Body of a nanospray sprayer: it holds a silica emitter on its axis, feeds gas round it and conducts the spray voltage. Distances in mm behind the emitter's tip and below its axis.

- Platform: 16 below. A live locating tab, 6 wide along the axis, stands 2 proud, centred 89 behind. An M4 thumbscrew from below, 55 behind, reaches 5 above the platform.
- Emitter: 0.36 across, 50 to 70 long. Its rear union rides in a holder 16 long with a 60° dovetail slot, 14.1 at its widest, from 7 to 12.3 below. The holder's centre moves from 50 to 70 behind.
- Gas sheath: 1/16 inch steel tube, from 2 to 11 behind.
- Emitter seal and gas tube: 10-32 coned fittings; the gas comes from the right.
- Water, methanol, acetonitrile; 150 a year.

The body must conduct, resist solvents and take a brazed sheath, so it is milled from stainless 316.

A head 15 mm long holds both ports. The emitter's port enters from behind and its 1.65 mm pilot runs out through the nose, where the sheath is brazed in. The gas port enters from the right, and a 1 mm passage meets the axis just behind the sheath and in front of the emitter's seal. The gas can then leave only round the emitter.

Behind the head, a 3.5 mm floor carries a male dovetail 57 mm long, 14 mm wide at the top and 5.5 mm high. The union's holder slides on it to suit each emitter. The thumbscrew's thread runs up through floor and dovetail, which engages 4.7 mm of its 5; the relief underneath takes the other 0.3.

Underneath, a 6.2 mm slot drops over the tab. The rear of the underside is relieved by 0.3 mm, so the base bears on the tab and the contact is sure.

The model, in FreeCAD:

```python
"""Sprayer base. The emitter's axis is x = z = 0 and its tip is at y = -52; y points forward, z up."""

import FreeCAD as App
import Part
from FreeCAD import Vector
from math import radians, tan

X, Y, Z = Vector(1, 0, 0), Vector(0, 1, 0), Vector(0, 0, 1)
PLATFORM_Z = (-26, -16)
TAB_Y = -141
THUMB_Y = -107
NOZZLE_Y = (-74, -59)
GAS_PORT = Vector(13, NOZZLE_Y[0] + 9.5, 0)
DOVETAIL_HALF = 7
DOVETAIL_Z = (-12.5, -7)
DOVETAIL_END = -92
DOVETAIL_ANGLE = 60
PORT_D = 4.83


def pad(points, way):
    """Extrudes the polygon through the points."""
    return Part.Face(Part.makePolygon(points + points[:1])).extrude(way)


def block(xs, ys, zs):
    return Part.makeBox(xs[1] - xs[0], ys[1] - ys[0], zs[1] - zs[0], Vector(xs[0], ys[0], zs[0]))


def drill(shape, point, way, diameter, depth):
    return shape.cut(Part.makeCylinder(diameter / 2, depth, point, way))


def coned_port(shape, point, way, pilot):
    """10-32 port: 5 of thread, a cone of 40 degrees for the ferrule, and a pilot for 1/16 inch tube."""
    shape = drill(shape, point, way, PORT_D, 5)
    shape = shape.cut(Part.makeCone(2.1, 0.825, 3.5, point + way * 5, way))
    return drill(shape, point + way * 8.5, way, 1.65, pilot)


def flank(z):
    """Half the width of the sprayer's dovetail at a height."""
    return DOVETAIL_HALF - (DOVETAIL_Z[1] - z) / tan(radians(DOVETAIL_ANGLE))


def dovetail(y):
    return [Vector(side * flank(z), y, z) for side in (1, -1) for z in DOVETAIL_Z[::side]]


under, (rear, nose), side = PLATFORM_Z[1], NOZZLE_Y, GAS_PORT.x
corners = [(-8, TAB_Y - 8), (8, TAB_Y - 8), (8, rear - 5), (side, rear), (side, nose - 2), (side - 2, nose), (-4, nose), (-8, nose - 4)]
part = pad([Vector(x, y, under) for x, y in corners], Z * (6 - under))
inner_corner = Vector(8, rear - 5, (under + 6) / 2)
part = part.makeFillet(9, [e for e in part.Edges if e.CenterOfMass.distanceToPoint(inner_corner) < 0.01])
part = part.cut(block((-8, side), (TAB_Y - 8, rear), (DOVETAIL_Z[0], 6)))
part = part.fuse(pad(dovetail(TAB_Y - 8), Y * (DOVETAIL_END - TAB_Y + 8))).removeSplitter()
part = part.cut(block((-8, 8), (TAB_Y - 3.1, TAB_Y + 3.1), (under, under + 2)))
part = part.cut(block((-8, 8), (TAB_Y - 8, THUMB_Y + 7), (under, under + 0.3)))  # relieved, so that it bears on the live tab
part = drill(part, Vector(0, THUMB_Y, under), Z, 4, DOVETAIL_Z[1] - under)
part = coned_port(part, Vector(0, rear, 0), Y, 7)
part = coned_port(part, GAS_PORT, -X, 2.5)
part = drill(part, GAS_PORT, -X, 1, side)

result = part.removeSplitter()
Part.show(result)
```
